This part is the base of an IGBT module and closes a coolant pocket in an aluminium jacket. We need 500 a year.

Datum: centre of the jacket's sealing face, x along the flow.
- Pocket: 77 x 48 mm, 10 mm deep; don't touch its floor.
- Seal ring in the jacket: 86 x 57 mm outside, 2.5 mm cord squeezed 0.55 mm. Keep 15% squeeze at 5 bar.
- M4 threads at x ±17.5 and ±46.5, y ±34.5. Cap screws with 7 mm heads, 2.5 kN each, bear on the side away from the jacket.
- Substrates are soldered to that same side. Chips in the middle 65 x 38 mm give off 600 W.

Coolant is inhibited water-glycol, 8 L/min at 65 °C, with particles up to 1.5 mm. Allow a 15 K average rise under the chips. Both faces: flat within 0.05 mm, Rz 10. Limits: 110 x 85 mm, 500 g.

Heat and seal squeeze decide this part. It is milled in one piece from hard-drawn copper ETP: copper for the 15 K, hard temper because the screw heads press at about 158 MPa.

120 staggered pins of 3 mm cover 71.4 x 42.6 mm, more than the chips. Their 2.09 mm gaps pass the particles and a 2 mm end mill. At 9.5 mm high they clear the pocket's floor by 0.5 mm.

The base is 5.5 mm thick. Across the 69 mm between screw rows it bows about 0.09 mm at 5 bar; with 0.05 mm for flatness, 16% squeeze remains. At 4 mm only 11% would.

The outline, 100 x 76 mm, ends flush with the screw heads. Holes are 4.3 mm, with 4.7 mm mouths that clear the fillet under the head. The floor between the pins stands 0.2 mm above the margin, so a large cutter can finish the sealing face in one level, clear of the pins.

The model, in build123d:

```python
"""Heat sink. Its origin is the centre of the device face, with the pins towards +z; the datum on the jacket's sealing face is at z = BASE."""

from build123d import *

LENGTH = 100
WIDTH = 76
BASE = 5.5
CORNER = 0.5  # chamfer on the four upright edges
EDGE = 0.2  # chamfer round the margin
PIN_D = 3
PIN_H = 9.5  # over the margin
PITCH = 7.2  # of each of two square grids, staggered by half a pitch both ways
PINS_ALONG = 10
PINS_ACROSS = 6
STAGGER = PITCH / 4  # each grid's offset from the middle of the plate
GRIDS = [(-STAGGER, -STAGGER), (STAGGER, STAGGER)]
FLOOR = 0.2  # the floor between the pins stands so much over the margin
SCALLOP_R = 3.5  # its rim, round each outer pin
BLEND_R = 4  # between two scallops
HOLE_D = 4.3  # ISO 273 fine clearance for ISO 4762 M4 cap screws into the jacket
MOUTH_D = 4.7  # 90 degree chamfer, which also clears the fillet under the screw's head
HOLE_INSET = 3.5  # from the sides and from the ends
INNER_SPAN = 35  # between the two middle holes of a side
OUTER_SPAN = LENGTH - 2 * HOLE_INSET
ROW_SPAN = WIDTH - 2 * HOLE_INSET
HOLES = [(x / 2, y / 2) for y in (-ROW_SPAN, ROW_SPAN) for x in (-OUTER_SPAN, -INNER_SPAN, INNER_SPAN, OUTER_SPAN)]

with BuildPart() as sink:
    # Base: its margin seals on the jacket; the underside is the flat device face
    with BuildSketch() as outline:
        Rectangle(LENGTH, WIDTH)
        chamfer(outline.vertices(), CORNER)
    extrude(amount=BASE)
    chamfer(sink.edges().filter_by(Plane.XY), EDGE)

    # Bolt holes, outside the seal
    margin = Plane.XY.offset(BASE)
    with Locations(margin), Locations(*HOLES):
        CounterSinkHole(HOLE_D / 2, MOUTH_D / 2, counter_sink_angle=90)
    # The same mouths on the device face
    with Locations(-Plane.XY), Locations(*HOLES):
        CounterSinkHole(HOLE_D / 2, MOUTH_D / 2, counter_sink_angle=90)

    # Floor with a scalloped rim, inside the seal; it is smooth, with no pips between the pins
    with BuildSketch(margin):
        with Locations(*GRIDS), GridLocations(PITCH, PITCH, PINS_ALONG, PINS_ACROSS):
            Circle(SCALLOP_R + BLEND_R)
        offset(amount=-BLEND_R)
    extrude(amount=FLOOR)

    # Pins: each stands in the stream from the gap ahead of it; their roots are sharp
    with BuildSketch(margin):
        with Locations(*GRIDS), GridLocations(PITCH, PITCH, PINS_ALONG, PINS_ACROSS):
            Circle(PIN_D / 2)
    extrude(amount=PIN_H)

result = sink.part
```
